Cables up to 42 mm thick lie inside the round cast foot of a floor-standing machine, and they mustn't work their way out through its openings. We need a guard behind each opening; four a machine, 1,200 a year.

Measure from the machine's vertical axis and from the guard's seat. The seat is a milled pad about 60 mm across, its middle 392 mm from the axis, with two M6 threads 40 mm apart, side by side across the radius. The floor round it lies 4 mm lower. The opening is 190 mm wide and reaches from 4 to 68 mm above the seat. It is cut at 42 degrees to the radius through the pad, and its middle line passes 283 mm to the side of the axis. Above it the wall's inner face has a radius of 445 mm. Lower down the wall is hollow: its inner face lies 452 mm from the axis at 58 mm above the seat, and 487 mm at the floor. On the opening's side nearer the axis stands a cast block. Its flank runs along the opening, 171 mm to the side of the axis, and its inner face has a radius of 423 mm. The openings lie in line, two and two, for a truck's forks. Between them, though, stands the foot's cast middle, with a radius of 300 mm at their height, and on one side of the machine a cast tower closes what it leaves free. The hall is dusty and hosed down; the only load is cables leaning on the guard.

An angle does this: a foot on the pad and an upright behind the opening. It is laser-cut from 3 mm DC01, bent once and powder-coated against the wet, so it needs no tooling of its own.

The upright stands 418 mm from the axis and is 264 mm wide. Seen along the opening that is 264 x cos 42° = 196 mm, enough for its 190. The upright's ends then lie 438 mm from the axis, which leaves about 7 mm to the wall above the opening. It is 84 mm high and so ends 16 mm above the opening.

The foot is 40 mm deep. Its two 7 mm holes lie 26 mm behind the upright's face, which brings them over the threads and leaves the screw heads clear of the bend. The inside radius is one sheet thickness.

A foot as wide as the upright would have no room at one end. It would end 132 mm from the guard's middle, and there it would meet the corner of the cast block, 16 mm behind the upright's face. So the foot is cut back by 12 mm at both ends, to 240 mm, from its free edge right through the bend to 7 mm up the upright; a lip left there would be too short to bend. That leaves over 8 mm to the block. Under its cut corners the upright stands 4 + 7 = 11 mm over the floor, too low for the 42 mm cable to pass.

The guard holds back only the 42 mm cable. Where the wall is hollow, a cable of up to 36 mm can pass round the end away from the block, and in the middle one of up to 27 mm can drop in over the top. So the thinner cables are tied tight to the thick one, every 100 mm, as they are laid, and the guard holds them back by it.

The guards also bar the way of the forks, about 100 mm in. Taking them out doesn't free it: the foot's cast middle reaches 300 - 283 = 17 mm past each opening's middle line, and on one side the tower closes the rest. Forks would stop short of the machine's axis and could tip it over. It must be lifted by crane, and a sign at each opening must forbid forks.

CAD program (FreeCAD, mm):

```python
"""Window guard."""

import math

import FreeCAD as App
import Part
from FreeCAD import Vector

DRUM_SHEET = 3.04
GUARD = (264, 84, 40, 418)
GUARD_SCREWS = (392, 20)
GUARD_CUT = (12, 7)  # off both ends of the foot, clear of the cast block: along the guard, and up the upright past the bend


def angle_section(foot, height, t):
    """An L with an inside radius of one thickness: the foot runs to -x on z = 0, the upright's outside is x = 0."""
    bend = Vector(-2 * t, 0, 2 * t)
    middle = Vector(math.sqrt(0.5), 0, -math.sqrt(0.5))
    edges = [
        Part.LineSegment(Vector(-foot, 0, 0), Vector(-2 * t, 0, 0)),
        Part.Arc(Vector(-2 * t, 0, 0), bend + middle * (2 * t), Vector(0, 0, 2 * t)),
        Part.LineSegment(Vector(0, 0, 2 * t), Vector(0, 0, height)),
        Part.LineSegment(Vector(0, 0, height), Vector(-t, 0, height)),
        Part.LineSegment(Vector(-t, 0, height), Vector(-t, 0, 2 * t)),
        Part.Arc(Vector(-t, 0, 2 * t), bend + middle * t, Vector(-2 * t, 0, t)),
        Part.LineSegment(Vector(-2 * t, 0, t), Vector(-foot, 0, t)),
        Part.LineSegment(Vector(-foot, 0, t), Vector(-foot, 0, 0)),
    ]
    return Part.Face(Part.Wire([e.toShape() for e in edges]))


def make_window_guard():
    """Stands behind an opening of the cast foot and holds the cables back. x = 0 lies 418 from the machine's axis, with +x outward, and z = 0 is the seat."""
    width, height, foot, at = GUARD
    section = angle_section(foot, height, DRUM_SHEET)
    guard = section.translated(Vector(0, -width / 2, 0)).extrude(Vector(0, width, 0))
    for side in (-1, 1):
        guard = guard.cut(Part.makeCylinder(3.5, DRUM_SHEET, Vector(GUARD_SCREWS[0] - at, side * GUARD_SCREWS[1], 0)))
    for side in (-1, 1):
        corner = Vector(-foot - 1, side * width / 2 - GUARD_CUT[0], -GUARD_CUT[1])
        guard = guard.cut(Part.makeBox(2 * foot + 2, 2 * GUARD_CUT[0], 2 * GUARD_CUT[1], corner))
    return guard


result = make_window_guard()
Part.show(result)
```
